Each of a quadcopter's four arms, two of either hand, holds a motor that lifts with 15 N and twists with 0.22 N m; they break in crashes, so the 8,000 a year must be cheap. With the motor axis as datum and x outward, the motor's M3 threads lie on a 16 mm circle at ±45 and ±135 degrees, its 29 mm bell turns above and should be shielded from walls, and M3 frame screws pass at (-78.7, 0) and (-56.6, 43.7), where a plate above and braces below clamp the arm. The clamping plates run on for 15 mm inboard of the first screw, and a wire cover with a 7.6 mm wide foot is stuck on top between x = -22 and -64.5.

Cheap and replaceable points to phenolic laminate, routed from 6 mm sheet. All holes are plain, so one outline turned over makes both hands.

The main strut runs straight to the inner screw and widens from 7.4 to 9 mm, just enough to carry the wire cover. If it works alone, 15 N x 78.7 mm on the net 5.8 x 6 mm at the screw hole gives 34 MPa, against about 100. A thinner strut, 6.2 mm wide at its foot, branches off 42.9 mm from the motor to the second screw and steadies the arm against twist. A tongue reaches 13.7 mm past the inner screw, so that the plates hold the arm on both sides of it.

At the tip two lobes reach 24.5 mm from the axis. A flat wall straight ahead meets them 3.9 mm before the bell. Three of the motor's four threads are used. A 5 mm hole lies on the axis.

CAD program (FreeCAD, mm):

```python
"""Arm. Forked arm; turned over, it is the arm of the other hand."""

import math
import FreeCAD as App
import Part
from FreeCAD import Vector

MOTOR_X, MOTOR_Y = 87.5, 67.5
REACH = math.hypot(MOTOR_X, MOTOR_Y)
ARM_ANGLE = math.degrees(math.atan2(MOTOR_Y, MOTOR_X))
ARM_T = 6
CENTRE_POST_X, CENTRE_POST_Y = 25.2, 19.4
END_POST_X, END_POST_Y = 16, MOTOR_Y
M3_HOLE = 3.2
ROOT_W, TIP_W, STRUT_W, STRUT_EYE_R = 9, 7.4, 6.2, 3.7
TONGUE_W, TONGUE_L, STRUT_FOOT = 6.4, 10.5, -42.9
PAD_R, LOBE_R, LOBE_REACH, LOBE_ANGLE = 7.4, 3.3, 21.2, 45
HEEL_R, HEEL_REACH, HEEL_ANGLE = 4.6, 9.6, 135
ARM_CORNER_R, FORK_R, NECK_R = 1.6, 7, 14
MOTOR_PCD = 16  # four M3 on a 16 mm circle, as on 22xx motors
MOTOR_SCREW_ANGLES = (-LOBE_ANGLE, LOBE_ANGLE, HEEL_ANGLE)
SHAFT_RELIEF_D = 5
SIDES = (1, -1)


def polar(radius, angle):
    return radius * math.cos(math.radians(angle)), radius * math.sin(math.radians(angle))


def on_arm(x, y):
    """A point of the rear left quarter, in the arm's own axes."""
    along, across = polar(1, ARM_ANGLE)
    return x * along + y * across - REACH, y * along - x * across


def nearest(solid, *points):
    """The upright edge nearest to each point."""
    upright = [e for e in solid.Edges if e.BoundBox.ZLength > ARM_T / 2]
    return [min(upright, key=lambda e: e.CenterOfMass.distanceToPoint(Vector(*p, ARM_T / 2))) for p in points]


def lobe(start, start_r, end, end_r):
    """Two circles and the straight flanks that touch both."""
    way = math.degrees(math.atan2(end[1] - start[1], end[0] - start[0]))
    flank = math.degrees(math.acos((start_r - end_r) / math.dist(start, end)))
    rim = lambda centre, r, angle: Vector(*centre, 0) + Vector(*polar(r, way + angle), 0)
    outline = Part.Wire([
        Part.Arc(rim(end, end_r, -flank), rim(end, end_r, 0), rim(end, end_r, flank)).toShape(),
        Part.LineSegment(rim(end, end_r, flank), rim(start, start_r, flank)).toShape(),
        Part.Arc(rim(start, start_r, flank), rim(start, start_r, 180), rim(start, start_r, -flank)).toShape(),
        Part.LineSegment(rim(start, start_r, -flank), rim(end, end_r, -flank)).toShape(),
    ])
    return Part.Face(outline).extrude(Vector(0, 0, ARM_T))


root, eye = on_arm(CENTRE_POST_X, CENTRE_POST_Y), on_arm(END_POST_X, END_POST_Y)
arm = lobe((root[0], 0), ROOT_W / 2, (0, 0), TIP_W / 2)
parts = [
    lobe((root[0] - TONGUE_L, 0), TONGUE_W / 2, (root[0], 0), TONGUE_W / 2),
    lobe((STRUT_FOOT, 0), STRUT_W / 2, eye, STRUT_EYE_R),
]
for side in SIDES:
    parts.append(lobe((0, 0), PAD_R, polar(LOBE_REACH, side * LOBE_ANGLE), LOBE_R))
# The outer lobe's flank runs on into the main strut
flank = math.degrees(math.acos((PAD_R - LOBE_R) / LOBE_REACH))
touch = Vector(*polar(PAD_R, -LOBE_ANGLE - flank), 0)
run_on = touch + Vector(*polar(PAD_R, -LOBE_ANGLE - flank - 90), 0)
web = Part.Face(Part.makePolygon([Vector(0, 0, 0), run_on, touch, Vector(0, 0, 0)]))
parts.append(web.extrude(Vector(0, 0, ARM_T)))
parts.append(lobe((0, 0), HEEL_R, polar(HEEL_REACH, HEEL_ANGLE), HEEL_R))
arm = arm.multiFuse(parts).removeSplitter().Solids[0]

arm = arm.makeFillet(FORK_R, nearest(arm, (STRUT_FOOT + STRUT_W / 3, ROOT_W / 2)))
arm = arm.makeFillet(NECK_R, nearest(arm, (-PAD_R, -TIP_W / 2)))
notches = [(PAD_R + 1, 0), (-1, PAD_R + 1), (-HEEL_REACH - 1, TIP_W / 2), (STRUT_FOOT - STRUT_W, ROOT_W / 2)]
notches += [(root[0] - TONGUE_W / 2, s * TONGUE_W / 2) for s in SIDES]
arm = arm.makeFillet(ARM_CORNER_R, nearest(arm, *notches))

for x, y in [root, eye] + [polar(MOTOR_PCD / 2, a) for a in MOTOR_SCREW_ANGLES]:
    arm = arm.cut(Part.makeCylinder(M3_HOLE / 2, ARM_T + 2, Vector(x, y, -1)))
arm = arm.cut(Part.makeCylinder(SHAFT_RELIEF_D / 2, ARM_T + 2, Vector(0, 0, -1)))

result = arm
Part.show(result)
```
